One side of a robot's tilting wrist hangs on a reducer; this part supports the other side. Measure from the bend axis, and sideways from the wrist's middle plane. A motor 28 mm square fills the middle, with one screw's head 0.4 mm proud of it on this side, and the forearm's side plate begins 22 mm out. The wrist's front wall has its rear face 37 mm ahead of the axis. Through it come two M3 screws, 10 mm above and below centre, and a 3 mm dowel between them, all 18 mm out. On the axis the part holds a stub shaft with an 8.03 mm shank, which runs in a bearing in the forearm. A 4 mm gauge pin passes 24 mm ahead of the axis. The stub carries about 30 N. Make 20 a year.

There are only 8 mm between the motor and the forearm. A cheek 6 mm thick runs with 1 mm free on each side, 0.6 mm at the screw's head, and still leaves 1.5 mm of metal beside the M3 threads in its front edge. The load is small, so the room and the threads decide the thickness.

It is milled from 6061 plate and anodised. Round the axis it has a 12 mm radius, which leaves 8 mm of metal round the stub's hole. From there it widens in straight flanks to 34 mm at the front wall, enough for the two screws 20 mm apart. The dowel is pressed into the edge between them and fixes the height. The stub's bore goes right through, with a lead-in on the outer face, so the shaft can be pressed in on the bench. The gauge hole is 4.02 mm.

The model, in CadQuery:

```python
"""Wrist cheek. Its outer face lies at z = 0, 21 mm from the wrist's middle plane, and z points in toward the motor; x points ahead from the bend axis, y up."""

import math
import cadquery as cq

PRESS, SLIP, LEAD_IN = 0.02, 0.02, 0.3  # dowel holes are reamed so much under and over size; chamfer at every seat
ZERO_D = 4
J5_ZERO = 24
STUB_FIT = 8
WRIST_X = 37
CHEEK_T, CHEEK_R, CHEEK_W, CHEEK_SCREW_Z = 6, 12, 34, 10
SIDES = (-1, 1)

SCREW_M, SCREW_PITCH, SCREW_LENGTH, SCREW_GRIP = 3, 0.5, 10, 4
SCREW_SPOTS = [(s * CHEEK_SCREW_Z, 0) for s in SIDES]
PIN_D, PIN_DEEP = 3, 4  # deep: how far it is pressed in


def ear(radius, width, thickness):
    """Round about the bend axis, and widening to the wrist's front wall."""
    turn = math.atan2(width / 2, WRIST_X) + math.acos(radius / math.hypot(width / 2, WRIST_X))
    x, y = radius * math.cos(turn), radius * math.sin(turn)
    return (
        cq.Workplane("XY")
        .moveTo(x, -y)
        .lineTo(WRIST_X, -width / 2)
        .lineTo(WRIST_X, width / 2)
        .lineTo(x, y)
        .threePointArc((-radius, 0), (x, -y))
        .close()
        .extrude(thickness)
    )


cheek = ear(CHEEK_R, CHEEK_W, CHEEK_T)

# A bore that centres something, with its lead-in.
cheek = cheek.faces("<Z").workplane(origin=(0, 0, 0)).cskHole(STUB_FIT, STUB_FIT + 2 * LEAD_IN, 90)

# Blind: the thread runs 1.5 pitches past the screw's tip, the drill 2 more.
depth = math.ceil(2 * (SCREW_LENGTH - SCREW_GRIP + 1.5 * SCREW_PITCH)) / 2
front = (WRIST_X, 0, CHEEK_T / 2)
cheek = (
    cheek.faces(">X").workplane(origin=front)
    .pushPoints(SCREW_SPOTS).hole(SCREW_M, depth)
    .faces(">X").workplane(origin=front)
    .pushPoints(SCREW_SPOTS).hole(SCREW_M - SCREW_PITCH, depth + 2 * SCREW_PITCH)
)

cheek = (
    cheek.faces(">X").workplane(origin=front)
    .hole(PIN_D - PRESS, PIN_DEEP + 0.5)
    .faces(">X").workplane(origin=front)
    .hole(PIN_D - 0.2, PIN_DEEP + 1.7)
)

cheek = cheek.faces(">Z").workplane(origin=(J5_ZERO, 0, CHEEK_T)).hole(ZERO_D + SLIP)

result = cheek
```
